Tool holders hang in two rows through a shelf in a rack. Their tapers need a screen below the shelf, against knocks and against drips from the shelf above.
- Datum: the middle of the shelf's underside.
- Hanging tapers: at this level they reach out 43 mm to front and rear of the datum. They narrow to 33.5 mm at their tips, 65 mm down.
- Holes in the shelf reach out to 45.5 mm.
- The shelf rests on two ledges that stand 599.6 mm apart. It lifts off them together with its screen, which must pass between them.
- The shelf is steel, tilted by 17° with its front low.
- Coolant must not stand under the tapers.
- Five shelves a rack and 150 racks a year.

A trough folded in one piece would trap coolant under the tapers. I split it along the middle: each half is one wall with half a floor, and the same piece turned round makes the other half. That means 1,500 identical pieces a year, laser-cut from 1.2 mm DC01 with a single bend, and welded to the shelf.

The wall's top edge sits 50 mm from the middle, outside the holes. It leans in to 37 mm at the floor, following the tapers with about 6 mm to spare. The floor's underside is 98 mm below the shelf at the bend and 113 mm at the middle, so drips collect well under the tips.

Each floor stops 2 mm short of the middle, which leaves a 4 mm slot. Both halves drain through it, on to the shelf beneath. With a floor parallel to the shelf, only the rear half would: at the front, the 17° tilt would put the bend almost 10 mm below the slot, and coolant would stand along all 591.6 mm of it, under the front tapers. So each floor drops 15 mm from its bend to the slot, at 23.5° to the shelf. That leaves the front half a fall of 6.5° toward the slot. A film still clings to the sheet, so it needs a wipe now and then.

At 591.6 mm long, the trough passes the ledges with 4 mm at each end.

The model, in OpenSCAD:

```openscad
// Carrier trough. One wall of the trough under a carrier, with half of its floor; coolant drains between the two.
//
// The carrier is the shelf; z = 0 is its upper face, 2 above the brief's datum.

$fn = 96;

RACK_W = 680;
RACK_T = 1.2;
CHANNEL_DEEP = 25;
RACK_IN = RACK_W / 2 - RACK_T - CHANNEL_DEEP;
CARRIER_W = 130;
CARRIER_T = 2;
TROUGH_DEEP = 115;
TROUGH_FALL = 15;  // from bend to slot: 23.5 degrees, against the carrier's tilt of 17, so that the front half drains too
TROUGH_HALF = RACK_IN - 18;

function heading(a, b) = atan2(b[1] - a[1], b[0] - a[0]);

function polar(r, angle) = r * [cos(angle), sin(angle)];

function arc(centre, r, from, to) =
    let (steps = ceil($fn * abs(to - from) / 360))
    [for (k = [0 : steps]) centre + polar(r, from + (to - from) * k / steps)];

// The section of sheet with one bend to the left: one face runs through the points, the metal lies to its left.
module strip(thickness, start, bend, end, inside) {
    before = heading(start, bend);
    after = heading(bend, end);
    outside = inside + thickness;
    centre = bend + polar(outside / cos((after - before) / 2), (before + after) / 2 + 90);

    polygon(concat(
        [start],
        arc(centre, outside, before - 90, after - 90),
        [end, end + polar(thickness, after + 90)],
        arc(centre, inside, after - 90, before - 90),
        [start + polar(thickness, before + 90)]
    ));
}

module trough() {
    rotate([90, 0, 0])
        linear_extrude(height = 2 * TROUGH_HALF, center = true)
            strip(
                RACK_T,
                [2.5, -TROUGH_DEEP],
                [CARRIER_W / 2 - 28, TROUGH_FALL - TROUGH_DEEP],
                [CARRIER_W / 2 - 15, -CARRIER_T - 0.15],
                inside = RACK_T
            );
}

trough();
```
